Two of these work back to back in one plastic bore, 10 mm −0.03/+0.07, and each pushes a gripper jaw's lever outward with 55 N at 7 bar. Taking the bore's middle as datum, the backs meet there when the jaws are open and must still admit air from a 2.5 mm port above; each then travels 2.7 mm, and its full diameter must stay inside 10.45 mm, where a switch bore begins. The nose bears on a hardened steel plate whose face passes 0.3 mm inboard of a pivot, 12 mm out and 15.2 mm below the bore's axis, and leans from 8° inward to 2° outward. A 10 × 7 × 2.1 lip ring seals it, and 6,000 are made a year for 5 to 90 °C.

With the plate leaning 8° inward, a nose crowned to R6 touches it when the piston is 9.5 mm long and its back is at the middle. That fixes the length. The crown rolls over the plate as it tilts, at about 1.5 GPa under 55 N, so the piece is turned from stainless 420 and hardened.

On the back, a 5 mm boss stands 0.6 mm high and keeps the two flanges 1.2 mm apart for the air. Behind it come a 1.4 mm flange, a groove 7 mm in diameter and 2.5 mm wide for the ring, and a 3 mm skirt.

The skirt takes the plate's side push, 55 × tan 8° = 7.7 N. It ends 7.5 mm from the back, so it reaches 10.2 mm at full stroke and misses the switch bore. Turned to 9.9 ±0.03 mm, the piston keeps 0.04 to 0.20 mm of play in the given bore.

CAD program (CadQuery, mm):

```python
"""Piston. A spool along z, from its back at z = 0 to its crowned nose."""

from math import sqrt
import cadquery as cq

BORE_D = 10  # moulded to size on polished cores, so the seals run on the resin skin
PISTON_PLAY, PISTON_L = 0.1, 9.5  # the two meet back to back as the open stop
PISTON_D = BORE_D - PISTON_PLAY
BOSS_D, BOSS_L = 5, 0.6  # keeps the chamber open under the port
FLANGE_L, FLANGE_CHAMFER = 1.4, 0.3
SKIRT_L = 3  # the outer flange takes the lever's side load, and stops short of the switch
GROOVE_D, GROOVE_L = 7, 2.5  # groove for a 10 x 7 x 2.1 low-friction pneumatic lip ring
NOSE_D, NOSE_R, PISTON_ROOT_R = 4.8, 6, 0.5

groove = BOSS_L + FLANGE_L
shoulder = groove + GROOVE_L + SKIRT_L
crown = PISTON_L - NOSE_R + sqrt(NOSE_R**2 - (NOSE_D / 2) ** 2)
crown_mid = PISTON_L - NOSE_R + sqrt(NOSE_R**2 - (NOSE_D / 4) ** 2)
roots = ((BOSS_D / 2, BOSS_L), (GROOVE_D / 2, groove), (GROOVE_D / 2, groove + GROOVE_L), (NOSE_D / 2, shoulder))


def is_ring(edge, radius, z):
    """Whether the edge is the circle of this radius at height z."""
    return edge.geomType() == "CIRCLE" and abs(edge.radius() - radius) < 1e-4 and abs(edge.Center().z - z) < 1e-4


piston = (
    cq.Workplane("XZ")
    .polyline([
        (0, 0), (BOSS_D / 2, 0), (BOSS_D / 2, BOSS_L), (PISTON_D / 2, BOSS_L), (PISTON_D / 2, groove),
        (GROOVE_D / 2, groove), (GROOVE_D / 2, groove + GROOVE_L), (PISTON_D / 2, groove + GROOVE_L),
        (PISTON_D / 2, shoulder), (NOSE_D / 2, shoulder), (NOSE_D / 2, crown),
    ])
    .threePointArc((NOSE_D / 4, crown_mid), (0, PISTON_L))
    .close()
    .revolve(360, (0, 0, 0), (0, 1, 0))
    .edges("%CIRCLE")
    .filter(lambda e: abs(e.radius() - PISTON_D / 2) < 1e-4)
    .chamfer(FLANGE_CHAMFER)
    .edges()
    .filter(lambda e: any(is_ring(e, radius, z) for radius, z in roots))
    .fillet(PISTON_ROOT_R)
)

result = piston
```
